Each robot has two of these slabs, 200 a year, as the outer ones of a stack of three that adds to the forearm's counterweight. Positions are in mm from the crank's pivot, x outwards along the level crank and z up. Two M20 rods pass through the stack at (1060, -80) and (1150, 100) and clamp it to a side weight; the space between the two side weights is 312 mm wide. The crank's own end reaches x = 989. Each of the two should add at least 0.55 kN m about the pivot, and must hang from a crane while it is threaded onto the rods.

Three slabs of one thickness in 312 mm allow 104 mm each. Plate of 101.6 mm makes a stack of 304.8 mm and leaves 7 mm free, so the stack is clamped by its own rods and never wedges between the weights.

Mild steel S235 is enough for dead mass, and flame cutting gives the outline from thick plate in one pass. It starts at x = 992, 3 mm clear of the crank, and runs to 1215; in height it spans 430 mm. That makes about 61 kg at 1.09 m, or 61 x 9.81 x 1.09 = 0.65 kN m.

The two rod holes are drilled 22 mm, loose enough to thread a hanging slab onto both rods. An M16 thread in the sloping upper edge, midway through the thickness, takes a lifting eye. Corners have 10 mm radii and both outlines are chamfered 0.5 mm.

The part in CadQuery (millimetres):

```python
"""Weight slab, drawn lying flat: X and Y are the crank's x and z, from its pivot, and Z runs through the thickness."""

import math
import cadquery as cq

EDGE = 0.5  # chamfer on the cut edges that a hand meets
PITCHES = {4: 0.7, 5: 0.8, 6: 1, 8: 1.25, 10: 1.5, 12: 1.75, 16: 2, 20: 2.5}
TAP_DRILLS = {4: 3.3, 5: 4.2, 6: 5, 8: 6.8, 10: 8.5, 12: 10.2, 16: 14, 20: 17.5}
CLEARANCES = {4: 4.5, 5: 5.5, 6: 6.6, 8: 9, 10: 11, 12: 13.5, 16: 17.5, 20: 22}

SLAB_T = 101.6
SLAB = [(992, 278), (992, -150), (1100, -148), (1215, -40), (1205, 160), (1095, 242), (1034, 280)]
SLAB_RODS = [(1060, -80), (1150, 100)]
EYE_BOLT = (16, 27)

SLAB_SLOPE = cq.Vector(*SLAB[4]) - cq.Vector(*SLAB[5])
SLAB_EYE = cq.Plane(
    origin=cq.Vector(*SLAB[5], SLAB_T / 2) + SLAB_SLOPE * 0.25,
    xDir=SLAB_SLOPE,
    normal=cq.Vector(-SLAB_SLOPE.y, SLAB_SLOPE.x, 0),
)

part = (
    cq.Workplane("XY")
    .polyline(SLAB)
    .close()
    .extrude(SLAB_T)
    .edges("|Z")
    .fillet(10)
    .faces("|Z")
    .edges()
    .chamfer(EDGE)
)

part = (
    part.faces(">Z")
    .workplane(origin=(0, 0, SLAB_T))
    .pushPoints(SLAB_RODS)
    .hole(CLEARANCES[20])
)

# Holes, with threads at their major diameter.
size, thread = EYE_BOLT[0], EYE_BOLT[1] + 4
result = (
    part.copyWorkplane(cq.Workplane(SLAB_EYE))
    .pushPoints([(0, 0)])
    .cboreHole(TAP_DRILLS[size], size, thread, depth=thread + math.ceil(3 * PITCHES[size]))
)
```
